Inside each microscope objective, a stack of lens cells is clamped from the rear by a ring. Please design one ring that fits all four of our objectives.

Heights are from the barrel's mounting shoulder, negative towards the wafer.

- The last cell is 16 mm in diameter, and its rear face is at -3.
- The brass barrel has an inside thread of 17.5 x 0.5 mm from -3.2 to 0. Above that its bore is 17.7 mm, open to the rear.
- The rear lenses are up to 14 mm in diameter, and some stand up through the ring.

The fitter centres the last cell with side screws, then tightens the ring without disturbing it. He has a blade spanner and reaches in from the rear. No bright surface may face the light. Four rings per microscope make 400 a year.

The lenses set the bore. A 14 mm lens passes through, so the ring is 14.6 mm inside, 0.3 mm clear all round. On a 16 mm cell that leaves a contact band 0.7 mm wide, which presses on metal and never on glass.

Outside it carries the 17.5 x 0.5 thread. At 3 mm high it fills the space from the cell to the shoulder and has six pitches in hold. The fine pitch lets the fitter bring it down gently on a cell he has just centred.

A slot 1.5 mm wide and 0.8 mm deep runs across the rear face for the spanner. Nearly three quarters of the height stays whole beneath it.

I make it of brass, like the barrel: it cuts a clean fine thread, and both expand alike. Turned, threaded and parted from bar, slotted, then blackened.

The model, in CadQuery:

```python
"""Lock ring. z = 0 is its face on the cell, 3 mm below the barrel's shoulder; +z points to the rear."""

import cadquery as cq

RING_SLOT = 1.5, 0.8
LOCK_RING_D = 17.5
LOCK_RING_BORE = 14.6
LOCK_RING_H = 3


def slotted_ring(outside, inside, height):
    ring = cq.Workplane("XY").circle(outside / 2).circle(inside / 2).extrude(height)
    slot = (
        cq.Workplane("XY")
        .workplane(offset=height - RING_SLOT[1])
        .rect(outside, RING_SLOT[0])
        .extrude(RING_SLOT[1])
    )
    return ring.cut(slot)


result = slotted_ring(LOCK_RING_D, LOCK_RING_BORE, LOCK_RING_H)
```
